If a plug-in unit went onto its busway the wrong way round, phases B and C would change places, and so would phase A and the neutral. The neutral has no switch or fuse, so the load's neutral wire would be live even with the unit switched off. One piece on the unit's back prevents this by finding a hole that exists on one side only. Yearly need: 3,000.

All distances are from the outer face of the unit's rear wall.

- Rear wall: steel sheet, 1.5 mm thick, with an 8.1 mm hole. There is free access to both faces before anything else is fitted.
- Busway housing: its front face is at 48 mm when the unit is home. The hole in it suits a 10 mm pin.
- The unit's contacts reach 66 mm. This piece must be in its hole at least 10 mm before they could enter.
- Somebody offering up the unit reversed may push it end-on against the housing with 150 N.
- The unit's weight is held by other means.
- It must find the hole by feel, overhead.

The job is to reach the housing before the contacts and not to push back into the box. A plain headed pin does it: cold-headed C10C, zinc plated.

It is 10 mm in diameter to suit the hole, and 80 mm long. The contacts end at 66 mm, so it leads them by 14 mm.

A 3 mm chamfer narrows the tip to 4 mm, so the pin enters when it is up to about 3 mm off centre.

The 8 mm tenon goes through the wall and is spun over into a 10 mm head. The soft steel allows that. The joint needs no thread in thin sheet and cannot be unscrewed to defeat the coding.

Pushed end-on, the pin's shoulder bears on a ring between 8.1 and 10 mm in diameter. This is 27 mm², so 150 N gives under 6 MPa. The thin wall would not hold a large sideways load, which is why the pin only guides.

The model, in build123d:

```python
"""Guide pin."""

from build123d import *

SHEET = 1.5
PIN = 8
TENON = 6
STAKE = 1.8
TAIL = 2.8
DRIVE_PIN = 10
GUIDE_PIN = [(DRIVE_PIN, 80)]
GUIDE_POINT = 3


def boss(plane, d, span, *points, mode=Mode.ADD):
    with Locations(plane.offset(sum(span) / 2)), Locations(*points or [(0, 0)]):
        Cylinder(d / 2, abs(span[1] - span[0]), mode=mode)


def staked(steps, grip, blank):
    with BuildPart() as pin:
        z = 0
        for d, length in steps:
            boss(Plane.XY, d, (z, z + length))
            z += length
        shoulder = steps[0][0]
        boss(Plane.XY, shoulder - PIN + TENON, (-grip - (TAIL if blank else 0), 0))
        if not blank:
            boss(Plane.XY, shoulder, (-grip - STAKE, -grip))
            fillet(pin.edges().sort_by(Axis.Z)[0], 1.3)
    return pin.part


blank = False

with BuildPart() as pin:
    add(staked(GUIDE_PIN, SHEET, blank))
    chamfer(pin.edges().sort_by(Axis.Z)[-1], GUIDE_POINT)

result = pin.part
```
